Behind the spindle of a sander, a wall hangs under the tilting table, closes the dust room and carries the hose port. Depths are below the tilt axis; widths are from the middle.

- Side plates: inner faces 125 mm to each side, folded with a 3 mm inside radius into flanges that lie behind the wall. The flanges have M4 clearance holes 111 mm out, 26 and 80 deep.
- Table ribs end 15 deep.
- Port: flange 134 wide and 108 high, centred 73 deep, bore 95 at its outlet; M6 screws 55 to each side and 42 above and below centre. It can be fitted on the bench.
- A rubber shield hangs from the lower edge, under a strip 14 high with M4 screws at 0 and 70 to each side, 137 deep.
- Flanges and shield are screwed on from behind, when the inside is out of reach.
- Air: 8.5 m³/min, suction up to 2 kPa.
- 1,500 a year.

A flat sheet will do: at 2 kPa the suction on the whole wall is only 2,000 × 0.242 × 0.1285 = 62 N. I use 2 mm DC01, laser cut and powder coated black.

It is 242 mm wide. That leaves 4 mm to each side plate, so the sheet lies flat on the flanges and clears the 3 mm radius of their bends. The top edge is 16.5 mm down, 1.5 mm under the ribs. The port's flange ends 127 mm down and the shield's strip starts at 130, so the two just fit one above the other, and the sheet ends at 145.

Its 98 mm air hole is wider than the port's bore, so the wall doesn't throttle the flow.

Nobody can hold a nut inside once the wall is up, and 2 mm of sheet gives an M4 thread fewer than three turns. So seven holes of 5.4 mm take self-clinching nuts: four for the flanges, three for the strip. The port goes on first, and has plain 6.6 mm holes.

CAD program (CadQuery, mm):

```python
"""Rear baffle."""

import cadquery as cq

SIDES = (1, -1)
CLEAR = {4: 4.5, 5: 5.5, 6: 6.6, 8: 9, 10: 11}  # screw: clearance hole
CLINCH_HOLE = 5.4  # takes the shank of an M4 self-clinching nut
SHEET = 2
PORT_Z = 918
PORT_BORE = 95
PORT_SCREWS = [(sx * 55, sz * 42) for sx in SIDES for sz in SIDES]
TABLE_Z = 995
RIB_H = 20
TILT_Z = TABLE_Z - 4
PAD_DROP = TILT_Z - (TABLE_Z - RIB_H)  # drops are measured down from the tilt axis
BAFFLE_X = 121
BAFFLE_SCREW_X = 111
REAR_BAFFLE_DROP, REAR_SCREW_DROPS = 145, (26, 80)  # it carries the dust port
STRIP_SCREW_X = (-70, 0, 70)
TOP_STRIP_Z = 854


def baffle(depth, screw_drops):
    """Its outer face is y = 0; heights from the tilt axis."""
    top = -PAD_DROP - 0.5
    return (
        cq.Workplane("XZ")
        .moveTo(0, (top - depth) / 2)
        .rect(2 * BAFFLE_X, top + depth)
        .extrude(-SHEET)
        .edges("|Y")
        .fillet(2)
        .pushPoints([(side * BAFFLE_SCREW_X, -drop) for side in SIDES for drop in screw_drops])
        .circle(CLINCH_HOLE / 2)
        .cutBlind(-SHEET)
    )


plate = (
    baffle(REAR_BAFFLE_DROP, REAR_SCREW_DROPS)
    .pushPoints([(0, PORT_Z - TILT_Z)])
    .circle((PORT_BORE + 3) / 2)
    .cutBlind(-SHEET)
    .pushPoints([(x, PORT_Z - TILT_Z + z) for x, z in PORT_SCREWS])
    .circle(CLEAR[6] / 2)
    .cutBlind(-SHEET)
    .pushPoints([(x, TOP_STRIP_Z - TILT_Z) for x in STRIP_SCREW_X])
    .circle(CLINCH_HOLE / 2)
    .cutBlind(-SHEET)
)

result = plate
```
